Wheels of a tracked vehicle run in pairs, one on each side of two 6 mm plates that stand 50 mm apart, and need a fixed axle through both. From the middle of the gap, each wheel's two bearings (20 mm bore, 14 mm wide) and the 12 mm spacer between them fill 43 to 83 mm, with another loose spacer between plate and bearing. A 3 mm washer and an M16 lock nut, 19 mm high with its insert, close each end. The axle should also hold the plates apart. At worst one pair takes 2.3 kN upward, half on each wheel at 63 mm, and 370 N sideways at one wheel's 75 mm radius. Mud and water are normal; 640 axles are needed a year.

I turn it in one piece from C45, with a 26 mm collar exactly 50 mm long in the middle. Each nut clamps washer, bearings, spacers and plate against that collar, so the plates are spaced and the inner rings can't creep.

The weakest loaded place is the 20 mm seat at the collar's square corner. With no relief counted from the plate, the load gives 1,150 x 38 + 370 x 75 = 71 N m there, on 785 mm³: 91 MPa. The nut's pull comes on top: 30 kN, from about 100 N m, is 95 MPa over the seat's 314 mm². Together that's 186 MPa, under the 305 MPa or so at which normalised C45 yields. The corner can treble it locally, past yield, so the skin there gives a little at first. After that the load's own swing counts: 3 x 91 = 270 MPa, or 135 each way, against the 150 or so that turned C45 stands for good under such a pull. That's close, but only the worst load reaches it.

Each seat stops 1.3 mm before the end of the bearing stack, and the M16 thread starts 0.5 mm before it, so the nut clamps the bearing and not the shoulder. The thread's 26 mm take washer and nut with about 4 mm over. Centre holes at both ends let each half be turned on the tailstock, which a 218 mm part of this diameter needs. Zinc protects it; the seats are masked.

CAD program (CadQuery, mm):

```python
"""Wheel axle."""

from math import radians, tan
import cadquery as cq

B6204 = (20, 47, 14, 28.6)
WHEEL_U = 43
WHEEL_STACK = 40
AXLE_COLLAR = 26
AXLE_THREAD = 16
AXLE_END = 26
CENTRE_DEPTH = 3.5  # of the 60 degree centre hole in each end
GAP = 50


def turned(profile):
    """A body of revolution about z, from corners (radius, z)."""
    return cq.Workplane("XZ").polyline(profile).close().revolve(360, (0, 0, 0), (0, 1, 0))


def centre_hole(face, inward):
    return [(CENTRE_DEPTH * tan(radians(30)), face), (0, face + inward * CENTRE_DEPTH)]


def axle_end(seat, thread, shoulder, length):
    """From a seat's end, which stops short of the nut, to the tip. The thread runs out under the washer, so that the whole nut bears."""
    return [(seat / 2, shoulder - 1.3), (seat / 2 - 0.8, shoulder - 0.5), (thread / 2, shoulder - 0.5),
            (thread / 2, shoulder + length - 1.5), (thread / 2 - 1.5, shoulder + length), *centre_hole(shoulder + length, -1)]


half = [(AXLE_COLLAR / 2, GAP / 2), (B6204[0] / 2, GAP / 2), *axle_end(B6204[0], AXLE_THREAD, WHEEL_U + WHEEL_STACK, AXLE_END)]
axle = turned([(r, -z) for r, z in reversed(half)] + half)

result = axle
```
